Each player of a travelling backgammon set shakes two 15 mm dice in a cup. This part is the cup's stiff body; soft layers cover it.

- Inside: a felt lining 1 mm thick, and a card disc 36.7 mm across that closes the bottom
- Outside: a 1 mm wrap cut from flat sheet, turned in over both ends
- Two dice side by side must drop freely through the lined bore
- The finished cup stands between 60 and 75 mm tall
- It travels on its side in a space 43 mm high
- It must keep its shape when gripped or dropped on a table
- 10,000 a year, two in each set

Two 15 mm dice side by side measure 33.5 mm from corner to corner, and the travelling space is 43 mm high. The body has to fit between those limits with its soft layers on.

I take stock PVC tube, 40 mm outside with a 1.5 mm wall, and saw it to length. The felt reduces the 37 mm bore to 35 mm, so the dice pass. The wrap brings the outside to 42 mm, which leaves 1 mm of headroom. The card disc drops into the bore with 0.3 mm of play.

A tapered cup would need curved blanks for the felt and the wrap. A straight tube takes plain rectangles.

The length is 64 mm. With the wrap turned over both ends, the cup stands 66 mm tall.

The model, in FreeCAD:

```python
"""Cup tube."""

import FreeCAD as App
import Part
from FreeCAD import Vector

CUP_D = 42
CUP_H = 66
CUP_BORE = 35
TUBE_D = 40
FELT = 1
WRAP = (CUP_D - TUBE_D) / 2
TUBE_BORE = CUP_BORE + 2 * FELT
TUBE_H = CUP_H - 2 * WRAP

tube = Part.makeCylinder(TUBE_D / 2, TUBE_H)
bore = Part.makeCylinder(TUBE_BORE / 2, TUBE_H)

result = tube.cut(bore)
Part.show(result)
```
